An upright micro servo turns a robot's head, and this part props up its rear mounting lug. From a datum on the 3 mm deck directly under the lug's hole, the lug's underside is 18.5 up and 2 thick, and the deck has 2.4 mm holes at 4.6 to the left and right. The servo's own case is 2.9 in front of the datum and another servo's case 2.7 behind it, beginning 4.75 to the right; a flat lead, 4.2 x 1.5, leaves the first case 4.5 up and must run straight back, though its plug is too wide to be threaded through a hole that size. The head's stall pushes the lug sideways with 6.4 N, and ten are made a year.

The lead comes out exactly where a solid post would stand, and its plug won't go through a closed hole. So the pillar is an arch, open at the foot, that is set astride the lead before it goes on the deck.

It is 4.8 deep, leaving 0.5 to the servo in front and 0.3 to the one behind. The arch is 4.6 wide and 7.5 high, and leaves two legs 4.7 wide. Each takes a tapping screw from under the deck, and a third comes down through the lug. Their 1.8 holes are 9 deep, and 2 mm of plastic remains between the top hole and the arch.

Sideways, 6.4 N x 18.5 mm over feet 9.2 apart pulls one screw with 13 N, which PETG threads hold. I print it upside down, so the lug's seat is flat from the bed and the arch needs no support.

The model, in CadQuery:

```python
"""Neck pillar. An arch over the servo's lead: one screw holds the lug from above, two hold the legs from under the deck."""

import cadquery as cq

TAPPING_PILOT, TAPPING_DEPTH = 1.8, 9  # for 2.2 tapping screws; the depth of blind holes
MICRO_LUG_Z = 18.5
PILLAR_W, PILLAR_D, PILLAR_HOLES, PILLAR_ARCH_W, PILLAR_ARCH_H = 14, 4.8, 9.2, 4.6, 7.5  # it straddles the servo's lead
SIDES = (1, -1)  # right, left


def mirrored(x, y):
    return [(side * x, y) for side in SIDES]


arch = cq.Workplane("XZ").slot2D(2 * PILLAR_ARCH_H, PILLAR_ARCH_W, 90).extrude(PILLAR_D, both=True)
lug_hole = cq.Workplane("XY", origin=(0, 0, MICRO_LUG_Z)).circle(TAPPING_PILOT / 2).extrude(-TAPPING_DEPTH)
leg_holes = (
    cq.Workplane("XY")
    .pushPoints(mirrored(PILLAR_HOLES / 2, 0))
    .circle(TAPPING_PILOT / 2)
    .extrude(TAPPING_DEPTH)
)

pillar = (
    cq.Workplane("XY")
    .box(PILLAR_W, PILLAR_D, MICRO_LUG_Z, centered=(True, True, False))
    .edges("|Z")
    .fillet(1)
    .cut(arch)
    .cut(lug_hole)
    .cut(leg_holes)
)

result = pillar
```
